Rear wall of a resin printer's 60 °C chamber. It stands between milled frames 374.8 mm apart, deck z 530, roof z 1094; x from the middle. The frames' M4 threads lie 15 behind its face at z 575, 815, 1055. Two lift fingers, 31 to 41 either side, sweep z 602.5 to 1063. M3 screws hold: a cover, x ±15, z 591, 1061; lamps, x ±153, z 674, 831, 988, 6 mm terminals z 1032, 1046; trim, x ±139.5, z 585, 810, 1050, and x 0, z 1077; gas nozzle, x -85, -105, z 688; thermometer mount, x 83, 107, z 693. The heater hangs behind on M4 studs, 44 x 52 about x -122, z 630, blows in at x -95 and draws air back. A 15 mm gas fitting passes at x -95, z 698; a 12 mm thermometer, dipping 45°, x 94, z 708. 300 a year.

A large, lightly loaded panel full of openings suits laser-cut sheet: 1.9 mm 5052, folded back once at each side and powder coated. The 27 mm flanges take the frames' screws.

A folded width varies more than a milled one. I make the wall 372.8 wide, which leaves 1 mm at each side for shims.

The lift's slot is 85 wide, from z 598 to 1066. It clears the fingers by 1.5 mm outside, 4.5 below and 3 above. The cover's upper screws lie within the fingers' sweep, so a tongue 52 wide hangs down between the fingers, 5 mm from each, to carry them.

Of six obround vents, the lower left one admits the heater's air. One low on the right and four near the top return it.

The tilted thermometer needs 12 / cos 45° + 1.9 = 18.9 mm of height, so its hole is 22.

The model, in OpenSCAD:

```openscad
// Back wall. The face toward the chamber is y = 0.

$fn = 96;
eps = 0.01;

SIDES = [-1, 1];

// Places at -x and +x in each row.
function pair(x, rows) = [for (v = rows, s = SIDES) [s * x, v]];

// The corners of a rectangle a x b.
function four(a, b) = [for (t = SIDES, s = SIDES) [s * a / 2, t * b / 2]];

function about(centre, places) = [for (p = places) centre + p];

CLEAR_3 = 3.4;
CLINCH_3 = 4.2; // shank
WIDTH = 404;
SKIN = 1.9;
SIDE_T = 12.7;
OUTER = WIDTH / 2 - SKIN;
INNER = OUTER - SIDE_T;
DECK_TOP = 530;
ROOF_Z = 1094;
SHIM_T = 1; // room for shims between the wall and the frame at each side
WALL_Y = 295;
WALL_FLANGE = 27;
WALL_SCREWS = [for (z = [575, 815, 1055]) [WALL_Y + 15, z]];
WALL_SLOT = [85, 598, 1066];
WALL_TONGUE = [52, 1052]; // the tongue between the lift's fingers carries the cover's upper screws
COVER_SCREWS = pair(15, [591, 1061]);
LOW_VENTS = pair(95, [630]);
LOW_VENT = [52, 16];
HIGH_VENTS = pair(80, [995, 1046]);
HIGH_VENT = [56, 18];
PORT_X = 95;
PORT_Z = 698;
PORT_T = 2;
EYE_H = 12;
EYE_SINK = 5;
NOZZLE_SCREWS = pair(10, [-10]);
SENSOR_PORT_SCREWS = pair(12, [-5]);
EYE_DIP = 45;
EYE_TURN = 8;
EYE_HOLE = 22;
EYE_FLOOR = [0, EYE_SINK - PORT_T - EYE_H, 0];
SIGHT = [cos(EYE_DIP) * sin(EYE_TURN), -cos(EYE_DIP) * cos(EYE_TURN), -sin(EYE_DIP)];
LAMP_X = 153;
LAMP_Z0 = 624;
LAMP_L = 414;
LAMP_SCREWS = [50, LAMP_L / 2, LAMP_L - 50];
LAMP_TABS = [LAMP_L + 8, LAMP_L - 6];
LAMP_TAB_HOLE = 7;
TRIM_X = 145.5;
TRIM_W = 12;
TRIM_TOP = 1083;
TRIM_SCREWS = concat(pair(TRIM_X - TRIM_W / 2, [585, 810, 1050]), [[0, TRIM_TOP - TRIM_W / 2]]);
HEATER_X = -122;
HEATER_Z = 630;
HEATER_STUDS = four(44, 52);

nozzle = [-PORT_X, PORT_Z];
sensor = [PORT_X, PORT_Z];
eye = EYE_FLOOR + SIGHT * ((SKIN / 2 - EYE_FLOOR[1]) / SIGHT[1]);
lamps = pair(LAMP_X, [for (z = LAMP_SCREWS) LAMP_Z0 + z]);

// An upright rectangle with round corners.
module panel(width, z0, z1, r) {
    translate([0, (z0 + z1) / 2])
        offset(r) square([width - 2 * r, z1 - z0 - 2 * r], center = true);
}

module slots(places, size) {
    for (p = places) translate(p)
        hull() for (s = SIDES)
            translate([s * (size[0] - size[1]) / 2, 0]) circle(d = size[1]);
}

module holes(places, d) {
    for (p = places) translate(p) circle(d = d);
}

// A channel's outline from y0 to y1, with round corners at y0.
module channel(half, y0, y1, r) {
    hull() {
        for (s = SIDES) translate([s * (half - r), y0 + r]) circle(r);
        translate([-half, y0 + r]) square([2 * half, y1 - y0 - r]);
    }
}

// The section of the bent sheet.
module folded() {
    half = INNER - SHIM_T;
    difference() {
        channel(half, 0, WALL_FLANGE, 2 * SKIN);
        channel(half - SKIN, SKIN, WALL_FLANGE + eps, SKIN);
    }
}

// The openings in the face, with the axes x and z.
module openings() {
    difference() {
        panel(WALL_SLOT[0], WALL_SLOT[1], WALL_SLOT[2], 3);
        panel(WALL_TONGUE[0], WALL_TONGUE[1], WALL_TONGUE[1] + 30, 3);
    }
    slots(LOW_VENTS, LOW_VENT);
    slots(HIGH_VENTS, HIGH_VENT);
    translate(nozzle) circle(9);
    translate([PORT_X + eye[0], PORT_Z + eye[2]]) circle(EYE_HOLE / 2);

    holes(concat(TRIM_SCREWS, lamps, about(nozzle, NOZZLE_SCREWS), about(sensor, SENSOR_PORT_SCREWS)), CLEAR_3);
    holes(COVER_SCREWS, CLINCH_3);
    holes(pair(LAMP_X, [for (z = LAMP_TABS) LAMP_Z0 + z]), LAMP_TAB_HOLE);
    holes(about([HEATER_X, HEATER_Z], HEATER_STUDS), 4);
}

module wall() {
    difference() {
        translate([0, 0, DECK_TOP + 0.3])
            linear_extrude(ROOF_Z - DECK_TOP - 0.6) folded();
        translate([0, SKIN + eps, 0]) rotate([90, 0, 0])
            linear_extrude(SKIN + 2 * eps) openings();
        for (p = WALL_SCREWS)
            translate([-INNER, p[0] - WALL_Y, p[1]]) rotate([0, 90, 0])
                cylinder(d = 5, h = 2 * INNER);
    }
}

wall();
```
